Three of these hold an oil filter wrench together, and each is also the axle of one jaw arm.

- Join two hardened steel plates, each 2.66 mm thick with a 3.5 mm hole, for good. The hole's centre is 5 mm from the plate's edge, which is rounded by 1.4 mm on the outer face.
- Keep the plates' inner faces 5.15 mm apart, measured evenly about the mid-plane, however hard the joint is closed.
- Let the arm swing freely through 45 degrees. It is 4.76 mm thick and has a 5 mm bore.
- Bear 1 kN across the axle, shared by both plates, and 1.2 kN pulling the plates apart.
- Stand little proud of the plates, as the end of the filter can comes up against one side.
- Resist rust in a damp, oily garage.
- Number needed: 150,000 a year.

The spacing must not depend on the riveting force, so the middle is a shoulder 5.15 mm long that the plates close against. At 4.8 mm across it gives the arm 0.2 mm of play on the diameter and 0.39 mm endwise.

A 3.5 mm tenon at each end fills the plate's hole. Two tenons in shear see 1,000/19.2 = 52 MPa, and the prying load puts 1,200/9.6 = 125 MPa of tension in each. Soft C10C carries that and can still be spun over without cracking.

The ends become domes 5.4 mm across and 1.3 mm high. They sit inside the flat part of the plate's face and stay low under the can. Cold heading suits the shape: the tenons are extruded from a slug of wire, with no undercut and no chips. Nickel plating goes on before assembly.

The part in CadQuery (millimetres):

```python
"""Shoulder rivet. As set: both tenons are spun over into domes."""

import math

import cadquery as cq

PLATE_T = 2.66  # 12 gauge, hardened: the loaded legs pry the plates apart
RIVET_HOLE_D = 3.5
GAP = 5.15  # between the plates, with room for paint and for bow from the quench
PIVOT_D = 5
SHOULDER_D = PIVOT_D - 0.2
TENON_D = RIVET_HOLE_D  # swollen into its hole by riveting
HEAD_D = 5.4
HEAD_H = 1.3
HEAD_RIM = 0.5

grip = GAP / 2 + PLATE_T
dome_h = HEAD_H - HEAD_RIM
dome_r = ((HEAD_D / 2) ** 2 + dome_h**2) / (2 * dome_h)
dome_mid = (HEAD_D / 4, grip + HEAD_H - dome_r + math.sqrt(dome_r**2 - (HEAD_D / 4) ** 2))

rivet = (
    cq.Workplane("XZ")
    .lineTo(SHOULDER_D / 2, 0)
    .lineTo(SHOULDER_D / 2, GAP / 2)
    .lineTo(TENON_D / 2, GAP / 2)
    .lineTo(TENON_D / 2, grip)
    .lineTo(HEAD_D / 2, grip)
    .lineTo(HEAD_D / 2, grip + HEAD_RIM)
    .threePointArc(dome_mid, (0, grip + HEAD_H))
    .close()
    .revolve(360, (0, 0, 0), (0, 1, 0))
    .mirror("XY", union=True)
)

result = rivet
```
